On this folding drone the rear arms sit low, yet their motors must stand only 1.4 mm lower than the front ones. Sizes in mm from the pivot axis and the arm's underside, motor toward +x.
- Pivot: a post 5.4 across at the top, 0.6° draft, between faces at z −0.1 and 9.6.
- Motor at x 82, seat at z 23.8: base 14.4 across, three M1.6 threads on a 9.6 circle. It turns clockwise, which must be marked.
- Open stop: a flat face in the plane x = 0, 6.7 to 9.2 from the pivot on the −y side, loaded with 82 N.
- Fold: 129° anticlockwise. A spring nose of 1.45 radius presses at 219° when open and at 90° when folded, and holds both.
- Folded, the arm passes under a hinge at x 55, whose underside is at z 13.6. The nose's wall is then 10.5 from the motor's axis at z 21.
- Five 0.85 wires run inside, through a sleeve 3.6 across at z 6.3, from x 15 to 31. They rise through the root into the hinge's upper lug, 4.55 from the pivot, between 130° and 178°.
- A lamp board, 13 x 6 x 0.8, lies at x 46.7 with its upper face at z 4.6.
- A cover, 1.1 thick, closes the underside. Three 1.4 thread-forming screws hold it, one at x 64 and two at x 83, 6.9 to each side, and four pegs for 1.6 holes, at x 17 and 29, 3.7 to each side.
- Yearly need: 100,000.

The height is needed only at the motor, and the hinge overhead leaves no room for it further in. So the arm is 9.5 mm high at its root, where it turns between the pivot's faces, 11.7 mm along its length, and ends in a tower 26.5 mm high. ABS, moulded with 1.1 mm walls, keeps the tower hollow and light.

The tower is 10.6 mm in radius at its foot and draws in with its draft to about 10.2 mm at z 20.8, which clears the nose by about 0.3 mm when the arm is folded. Above that it steps in to a collar of 9.3 mm round the motor's well. The tower's underside slants up at 32° from x 73.5.

The root is a ring with a 5.6 mm bore at its top. Its heel meets the stop 8 mm from the pivot with an undrafted face, at about 7 MPa in its own root. Two notches, 0.3 mm deep, take the spring. A pip at x 70 marks the clockwise motor.

The model, in CadQuery:

```python
"""Rear arm right."""

import math
import cadquery as cq

RIB = 1.1
DRAFT = 1.0  # degrees, outer walls
RIB_DRAFT = 0.6  # degrees, ribs, bosses and cored holes
ARM_L, ARM_OPEN = 82, 39  # pivot to rotor; angle of the open arm to the x axis
ARM_FOLD = 90 + ARM_OPEN
ARM_HALF, ARM_SIDE, ARM_TOP, ARM_FLAT, ARM_WALL = 6.4, 9.5, 11.7, 3.0, 1.1
POST_BORE = 5.6
POST_TUBE = 7.7
HEEL_R, HEEL_TIP, HEEL_ROOT = 9.2, 1.7, 4.2  # the open stop, between the lugs
NOTCH_DEEP = 0.3
NOTCH_D, NOTCH_RAMP = 3.2, (0.6, 2)  # the ramp, deep and high, leads the spring into its notch from above
WIRE_R, WIRE_SLOT, WIRE_GAP = 4.55, (118, 192), 1.1  # the wires rise through the ring into the upper lug
POD_R, POD_TOP = 10.6, 26.5
POD_NECK = 7
POD_SHOULDER, COLLAR_R = 20.8, 9.3
SLANT_FROM, SLANT = 73.5, 32  # underside of the rear pods
WELL_R, WELL_DEEP = 7.8, 2.7  # the motor's base lies sunk in the pod
COVER_T = 1.1
COVER_SEAT = 1.4
COVER_SCREWS = [(64, 0), (ARM_L + 1, 6.9), (ARM_L + 1, -6.9)]
LAMP_X = 46.7
LAMP_BOARD, LAMP_Z = (13, 6, 0.8), 3.8
ARM_RIBS = (17, 29)
COVER_PEGS = [(x, side * 3.7) for x in ARM_RIBS for side in (1, -1)]
PEG_D = 1.6
PEG_L = 3
MARK_X = 22
MARK_D = 1.8
MARK_DEEP = 0.2
PIP_D, PIP_H, PIP_X = 1.2, 0.3, (70, 7)  # a pip pairs the clockwise arms with their blades: along the arm, along the blade
SLEEVE_D = 3.6
SLEEVE_Z = 6.3
MOTOR_PCD = 9.6
MOTOR_SEAT = POD_TOP - WELL_DEEP
BOSS_D = 3.4
PILOT = 1.1
HEAD_ROOM = 3.0


def tan(degrees):
    return math.tan(math.radians(degrees))


def polar(radius, degrees):
    return radius * math.cos(math.radians(degrees)), radius * math.sin(math.radians(degrees))


def shrunk(points, by):
    """An anticlockwise polygon with each side moved inward."""
    corners, out = [cq.Vector(*p) for p in points], []
    for before, p, after in zip(corners[-1:] + corners, corners, corners[1:] + corners):
        a, b = (cq.Vector(0, 0, 1).cross(v.normalized()) for v in (p - before, after - p))
        q = p + (a + b) * (by / (1 + a.dot(b)))
        out.append((q.x, q.y))
    return out


def outline(points):
    """A closed wire through corners in space."""
    return cq.Wire.makePolygon([cq.Vector(*p) for p in points], close=True)


def skin(wires):
    return cq.Workplane(obj=cq.Solid.makeLoft(wires, True))


def prism(points, root, tip, draft=RIB_DRAFT):
    """A drafted prism that has this outline at its tip and grows toward its root."""
    return skin([outline([(*p, z) for p in shrunk(points, -abs(z - tip) * tan(draft))]) for z in (root, tip)])


def rib(x0, x1, y0, y1, root, tip, draft=RIB_DRAFT):
    (x0, x1), (y0, y1) = sorted((x0, x1)), sorted((y0, y1))
    return prism([(x0, y0), (x1, y0), (x1, y1), (x0, y1)], root, tip, draft)


def peg(x, y, d, root, tip, draft=RIB_DRAFT):
    """A drafted boss or cored hole, d across at its tip."""
    height = abs(tip - root)
    return cq.Workplane(obj=cq.Solid.makeCone(d / 2 + height * tan(draft), d / 2, height, cq.Vector(x, y, root), cq.Vector(0, 0, tip - root)))


def pin(x, y, d, root, tip):
    """A small hole or peg that grips, and so has no draft."""
    return cq.Workplane("XY", origin=(x, y, root)).circle(d / 2).extrude(tip - root)


def pilot(x, y, mouth, end):
    """A drafted hole for a small screw, which has its size at half its depth."""
    return peg(x, y, PILOT - abs(end - mouth) * tan(RIB_DRAFT), mouth, end)


def arm_plan(inset, z):
    inset += z * tan(DRAFT)
    half, pod, neck = ARM_HALF - inset, POD_R - inset, POD_NECK + inset
    turn = math.degrees(math.acos((half + neck) / (pod + neck)))
    start = ARM_L - polar(pod + neck, turn)[1]
    middle, meet = ((start + polar(neck, a)[1], half + neck - polar(neck, a)[0]) for a in (turn / 2, turn))
    return (
        cq.Workplane("XY", origin=(0, 0, z))
        .moveTo(0, half)
        .threePointArc((-half, 0), (0, -half))
        .lineTo(start, -half)
        .threePointArc((middle[0], -middle[1]), (meet[0], -meet[1]))
        .threePointArc((ARM_L + pod, 0), meet)
        .threePointArc(middle, (start, half))
        .close()
        .val()
    )


def underside_z(x):
    return max(0, x - SLANT_FROM) * tan(SLANT)


def under_arm():
    """All that lies under the arm's underside."""
    rise = 22 * tan(SLANT)
    return (
        cq.Workplane("XZ")
        .polyline([(-40, -30), (130, -30), (130, rise), (SLANT_FROM + 22, rise), (SLANT_FROM, 0), (-40, 0)])
        .close()
        .extrude(40, both=True)
        .edges(cq.selectors.NearestToPointSelector((SLANT_FROM, 0, 0)))
        .fillet(5)
    )


def arm_skin(inset=0):
    side, half = ARM_SIDE - inset, ARM_HALF - inset - (ARM_SIDE - inset) * tan(DRAFT)
    pod = POD_R - inset - side * tan(DRAFT)
    ridge = (  # the bevelled back, cut away round the upper lug
        cq.Workplane("YZ")
        .polyline([(-half, side), (half, side), (ARM_FLAT - inset / 3, ARM_TOP - inset), (-ARM_FLAT + inset / 3, ARM_TOP - inset)])
        .close()
        .extrude(ARM_L - 3)
        .cut(peg(0, 0, 17.2 + 2 * inset, ARM_TOP + 1, side - 1, 8))
        .cut(prism([(-2, -8), (5 + inset, -8), (10 + inset, 8), (-2, 8)], ARM_TOP + 1, side - 1, 8))
    )
    rim = [
        (pod - 0.2, POD_SHOULDER - inset / 2),
        (COLLAR_R - inset, POD_SHOULDER + 0.7 - inset / 2),
        (COLLAR_R - inset - 0.1, POD_TOP - 0.4),
        (COLLAR_R - inset - 0.4, POD_TOP),
    ]
    motor_pod = (  # the pod
        cq.Workplane("XZ")
        .polyline([(ARM_L + r, z) for r, z in [(0, side), (pod, side), *rim, (0, POD_TOP)]])
        .close()
        .revolve(360, (ARM_L, 0), (ARM_L, 1))
    )
    well = 30 if inset else 2 * WELL_R
    return (
        skin([arm_plan(inset, -1 - inset), arm_plan(inset, side)])
        .union(ridge)
        .union(motor_pod)
        .cut(peg(ARM_L, 0, well, POD_TOP + 2, MOTOR_SEAT - inset, DRAFT))
    )


def cover_seat(x):
    """Height of the face on which a cover screw's head bears."""
    return round(underside_z(x + HEAD_ROOM / 2) + COVER_SEAT, 1)


def motor_screws():
    return [polar(MOTOR_PCD / 2, angle) for angle in (0, 120, 240)]


def pivot_bore():
    return peg(0, 0, POST_BORE, -1, ARM_SIDE).union(peg(0, 0, POST_BORE, -1, 0.4, 45))


def heel():
    """Meets the bottom shell's stop block with a face that has no draft."""
    root, lean = 1 - ARM_HALF, ARM_SIDE * tan(DRAFT)
    return skin([outline([(0, root, z), (0, less - HEEL_R, z), (HEEL_TIP - less, less - HEEL_R, z), (HEEL_ROOT - less, root, z)]) for z, less in ((0, 0), (ARM_SIDE, lean))])


def detent_notches():
    """For the arm open and folded, and the ramp over the first."""
    places = [polar(ARM_HALF - NOTCH_DEEP + NOTCH_D / 2, 180 + ARM_OPEN - fold) for fold in (0, ARM_FOLD)]
    ramp = peg(*places[0], NOTCH_D, ARM_SIDE + 0.1, ARM_SIDE - NOTCH_RAMP[1], math.degrees(math.atan2(*NOTCH_RAMP)))
    return [*[peg(x, y, NOTCH_D, ARM_SIDE + 0.1, -0.1, DRAFT) for x, y in places], ramp]


def round_mark(x, foot):
    return cq.Workplane("XY", origin=(x, 0, foot)).circle(MARK_D / 2).circle(MARK_D / 4).extrude(MARK_DEEP)


def wire_slot():
    """Way of the wires into the upper lug."""
    a0, a1 = WIRE_SLOT
    middle = (a0 + a1) / 2
    outer, inner = WIRE_R + WIRE_GAP / 2, WIRE_R - WIRE_GAP / 2
    return (
        cq.Workplane("XY", origin=(0, 0, ARM_SIDE))
        .moveTo(*polar(outer, a0))
        .threePointArc(polar(outer, middle), polar(outer, a1))
        .tangentArcPoint(polar(inner, a1), relative=False)
        .threePointArc(polar(inner, middle), polar(inner, a0))
        .tangentArcPoint(polar(outer, a0), relative=False)
        .close()
        .extrude(-ARM_WALL - 0.1)
    )


def arm_room():
    room = (
        arm_skin(ARM_WALL)
        .cut(peg(0, 0, POST_TUBE, 12, -3))
        .cut(rib(-0.3, HEEL_ROOT - 1.6, -7, -2.7, 12, -1))  # carries the heel's load to the bush
        .cut(rib(-7, -3.2, -1.5, 1.5, 12, -1).rotate((0, 0, 0), (0, 0, 1), ARM_OPEN))  # backs the first notch
        .cut(rib(-1.5, 1.5, 5.05, 7, 12, -1))  # and the second
    )
    for x, y in COVER_PEGS:
        room = room.cut(peg(x, y, PEG_D + 2, 13, COVER_T).union(rib(x - 1.2, x + 1.2, y, 1.8 * y, 13, COVER_T)))
    for x, y in COVER_SCREWS:
        room = room.cut(peg(x, y, BOSS_D - 0.2, 30, cover_seat(x) + RIB))
        if y:
            room = room.cut(rib(x - 1.2, x + 1.2, y, 1.6 * y, 30, cover_seat(x) + RIB + 0.3))
    for x in (*ARM_RIBS, LAMP_X - 5, LAMP_X + 5):  # ribs, notched for the wires; they back the cover and carry the lamp board
        foot = COVER_T if x in ARM_RIBS else COVER_T + RIB + 0.2
        way = SLEEVE_D / 2 - 0.1 if x in ARM_RIBS else 2.1
        room = room.cut(
            rib(x - ARM_WALL / 2, x + ARM_WALL / 2, -7, 7, 13, foot)
            .cut(rib(x - 2, x + 2, -3.15, 3.15, 0, LAMP_Z + LAMP_BOARD[2]))
            .cut(rib(x - 2, x + 2, -way, way, 0, SLEEVE_Z + SLEEVE_D / 2))
        )
    return room


def arm():
    """The arm that folds anticlockwise."""
    link = arm_skin().cut(under_arm()).union(heel()).cut(arm_room()).cut(pivot_bore())
    for x, y in COVER_SCREWS:
        link = link.cut(pilot(x, y, cover_seat(x), cover_seat(x) + 5.5))
    for x, y in COVER_PEGS:
        link = link.cut(pin(x, y, PEG_D, 0, COVER_T + PEG_L).union(peg(x, y, PEG_D - 0.3, COVER_T + PEG_L, COVER_T + 2 * PEG_L, 2)))
    link = link.cut(round_mark(MARK_X, ARM_TOP - MARK_DEEP))
    for notch in detent_notches():
        link = link.cut(notch)
    link = link.cut(wire_slot())
    # motor seat: screws, shaft end, wires
    seat_holes = (
        cq.Workplane("XY", origin=(ARM_L, 0, MOTOR_SEAT))
        .circle(2.4)
        .pushPoints(motor_screws())
        .circle(0.9)
        .extrude(-ARM_WALL - 0.1)
    )
    wire_hole = (
        cq.Workplane("XY", origin=(ARM_L - 5.8, 0, MOTOR_SEAT))
        .rect(3.4, 3.4)
        .extrude(-ARM_WALL - 0.1)
        .edges("|Z")
        .fillet(0.8)
    )
    return link.cut(seat_holes).cut(wire_hole)


x = PIP_X[0]
z = ARM_TOP

result = arm().union(peg(x, 0, PIP_D, z - 0.6, z + PIP_H, 10))
```
